Each end of a column's 35 mm foot plate projects beyond the column's uprights, and bolts pull on it at the front and rear. This part stiffens one such end from above.

Datum: the lead screw's axis (y = 0, rear positive) and the foot plate's top (z = 0).
- It stands along the plate's end, in a strip 70 mm wide beside the outer upright. Its outer face is flush with the plate's end, and it is welded to the plate.
- At the rear it meets a bar 108 mm high, whose front face is at y = 176.9 mm.
- An M20 hexagon bolt sits in the strip at y = −95 mm and needs room for a socket.
- Pull: up to 8 kN at the end bolts, in either direction.
- One side face takes an M5 screw for a conduit clip, at y = 173, z = 26 mm.
- All are to be alike: 40 a year, painted.

The plate end needs depth where it joins the tall rear bar and little towards the front. So the cheek is a wedge, 107.95 mm high at the back to match the bar. From y = 130 mm it slopes down to 5 mm at its front end.

It stops at y = −55 mm. That leaves 40 mm to the axis of the front bolt, enough for a socket.

The material is S355 plate, 38.1 mm thick, which makes a stiff rib. Plasma cuts this thickness to its outline.

With square edges, the cheek couldn't be welded deeply to the foot. Its outer face is flush with the plate's end, so no fillet fits there, and on the inner side only 70 − 38 = 32 mm is left to the upright, too narrow to angle a torch into the corner. So both long lower edges have a bevel of 10 mm at 45°, milled after cutting, from y = −45 mm to the rear. At its start the cheek is 10.6 mm high; further forward the bevel would cut through the slope. The outer one is filled from outside. The inner one stays empty, but with both bevelled the cheeks stay alike and fit either end of the plate.

An M5 thread, 12 mm deep, takes the clip. Its position leaves only about 1.4 mm of metal to the rear edge. I accept that because the clip carries just a conduit and the bar stands behind it. Every cheek has the thread, so one part serves all four places.

The part in FreeCAD (millimetres):

```python
"""Foot cheek."""

from math import cos, radians, sin
import FreeCAD as App
import Part
from FreeCAD import Vector

T38 = 38.1
PITCH = {3: 0.5, 4: 0.7, 5: 0.8, 6: 1, 8: 1.25, 10: 1.5, 12: 1.75, 16: 2, 20: 2.5, 24: 3}
HALF_W = 1850
PLINTH_TOP = 502
FOOT_T = 35
SCREW_Y = 1635
FOOT_BACK = HALF_W - SCREW_Y
FOOT_TOP = PLINTH_TOP + FOOT_T
HEEL = 107.95
BACK = FOOT_BACK - T38
CLIP_REACH = 24
CHEEK_CLIP = (150, 570)
CHEEK_LEAN = 17
BEVEL, BEVEL_FROM = 10, -45  # for the weld to the foot; further forward it would cut through the slope


def prism(points, direction):
    """A closed outline through points, extruded along direction."""
    return Part.Face(Part.makePolygon(points + points[:1])).extrude(direction)


def tapped(shape, point, direction, size, depth):
    """Blind threads, drilled three pitches deeper."""
    thread = Part.makeCylinder(size / 2, depth, point, direction)
    drill = Part.makeCylinder(round(size - PITCH[size] + 0.01, 1) / 2, depth + 3 * PITCH[size], point, direction)
    return shape.cut(thread).cut(drill)


CHEEK_CLIP_AT = Vector(
    -T38 / 2,
    CHEEK_CLIP[0] + CLIP_REACH * cos(radians(CHEEK_LEAN)),
    CHEEK_CLIP[1] - FOOT_TOP - CLIP_REACH * sin(radians(CHEEK_LEAN)),
)

corners = [(-55, 0), (BACK, 0), (BACK, HEEL), (130, HEEL), (-55, 5)]
part = prism([Vector(-T38 / 2, y, z) for y, z in corners], Vector(T38, 0, 0))
for s in (-1, 1):  # the outer bevel is filled; the other keeps the cheeks alike
    bevel = [
        Vector(s * (T38 / 2 - BEVEL), BACK, 0),
        Vector(s * T38 / 2, BACK, 0),
        Vector(s * T38 / 2, BACK, BEVEL),
    ]
    part = part.cut(prism(bevel, Vector(0, BEVEL_FROM - BACK, 0)))
part = tapped(part, CHEEK_CLIP_AT, Vector(1, 0, 0), 5, 12)

result = part
Part.show(result)
```
